The stainless stem of a solenoid valve slides up and down in the valve's aluminium bonnet and needs a bearing there.

- Stem: 7.8 mm across, moving 8 mm at 100 mm/s, a few times an hour.
- Housing: a 14 mm bore with a ledge at its lower end, open to 9 mm below. The bore is 6.3 mm long from the ledge, then widens to 18.5 mm.
- The solenoid's nose comes down to 10.3 mm above the ledge.
- The solenoid may sit slightly out of line, so the stem needs about 0.2 mm of play.
- The load is along the stem; only misalignment pushes sideways.
- Ordinary air at this point, as a bellows keeps the vacuum away.
- The bearing must stay put without screws.
- Make 150 a year.

Stainless steel sliding in aluminium would gall, so the stem gets a bush of CuSn12 bronze. Loads are small and the motion is rare, which makes a plain bearing enough.

The bore is 8 mm and gives the 7.8 mm stem its 0.2 mm of play. The outside is 14.05 mm, a 0.05 mm press fit in the housing, and the ledge stops it at the right depth. A 0.5 mm chamfer at the lower end leads it in.

I make it 8 mm long, about as long as the stem is thick. It fills the 6.3 mm of housing bore and stands 1.7 mm out of it, and 2.3 mm remain below the solenoid's nose.

The bush is turned, drilled and reamed in one chucking, then parted off, so that bore and outside are concentric. Pressing it in narrows the bore by a few hundredths of a millimetre, so the 8 mm reamer goes through once more afterwards and restores the 0.2 mm of play.

The part in build123d (millimetres):

```python
"""Stem guide."""

from build123d import *

UP = (0, 0, 1)
BACK = (0, 1, 0)
RIGHT = (1, 0, 0)
LEAD_IN = 0.5  # chamfer on what is pressed in or piloted
STEM_D = 8
GUIDE_D = 14
GUIDE_L = 8
GUIDE_PRESS = 0.05


def facing(point, way=UP, across=None):
    return Plane(origin=point, z_dir=way, x_dir=across or (BACK if way[0] else RIGHT))


def at(point, way=UP, across=None):
    """The place of a piece whose own z axis points along way."""
    return Location(facing(point, way, across))


def rods(d, starts, way, length, mode=Mode.ADD):
    with Locations(*[at(p, way) for p in starts]):
        Cylinder(d / 2, length, align=(Align.CENTER, Align.CENTER, Align.MIN), mode=mode)


with BuildPart() as guide:
    rods(GUIDE_D + GUIDE_PRESS, [(0, 0, 0)], UP, GUIDE_L)
    chamfer(guide.edges().sort_by(Axis.Z)[0], LEAD_IN)
    Hole(STEM_D / 2)

result = guide.part
```
